All the driven shafts of a small indoor robot turn in one kind of plain bearing, 18 of them a year.

What it meets:
- Shaft: ground stainless, 5.96 mm, with a flat 0.48 mm deep along its whole length.
- Housing: an 8 mm hole, in a 2 mm channel wall, an 8 mm bar or a 15 mm block. The block takes one bearing from each side.
- The next turning part, if it is a hub, gear or collar, stands 2 mm from the housing's face and may lean on the bearing.

What it carries:
- At a wheel: 100 N at 150 rpm. This comes from half the robot's 11 kg on one wheel, 16 mm outside a pair of bearings 32 mm apart, and 41 N on a gear 13 mm beyond the other bearing.
- At a feed roller: about 10 N at 1,370 rpm.

The two holes for one shaft are not perfectly in line.

One flanged bush suits all three housings. It is turned from phosphor bronze and reamed to 6 mm, which gives 0.04 mm of running play.

The body is 6 mm long, so two of them fit into the 15 mm block without meeting. The flange is 11 mm across and 1.8 mm thick. It fills the 2 mm gap to the next part but for 0.2 mm, and takes the end thrust.

The body measures 7.97 mm in an 8 mm hole, a slip fit for retaining compound. If the compound cures with the shaft in place, the two bushes line themselves up.

The bore bears over about 7 mm. At the wheel that is 100 / (6 x 7) = 2.4 MPa at 0.05 m/s. At the roller it is 0.24 MPa at 0.43 m/s. Both give about 0.1 MPa m/s. Once a turn the shaft's flat, 3.2 mm wide, faces the load and leaves about 2.7 mm of the width to bear, so both rise for a moment to 6 / 2.7 = 2.2 times that. This is still mild for greased bronze, but not for dry: solid bronze holds no oil of its own. The shaft therefore gets a thin coat of grease before it goes in, which also keeps the compound from sticking to it.

The model, in CadQuery:

```python
"""Bush."""

import cadquery as cq

BORE = 6
BUSH_D = 7.97
BUSH_L = 6
FLANGE_D = 11
FLANGE_T = 1.8
EDGE = 0.3

result = (
    cq.Workplane("XY")
    .circle(FLANGE_D / 2)
    .extrude(FLANGE_T)
    .faces(">Z")
    .workplane()
    .circle(BUSH_D / 2)
    .extrude(BUSH_L)
    .faces(">Z")
    .workplane()
    .hole(BORE)
    .faces("<Z or >Z")
    .edges()
    .chamfer(EDGE)
)
```
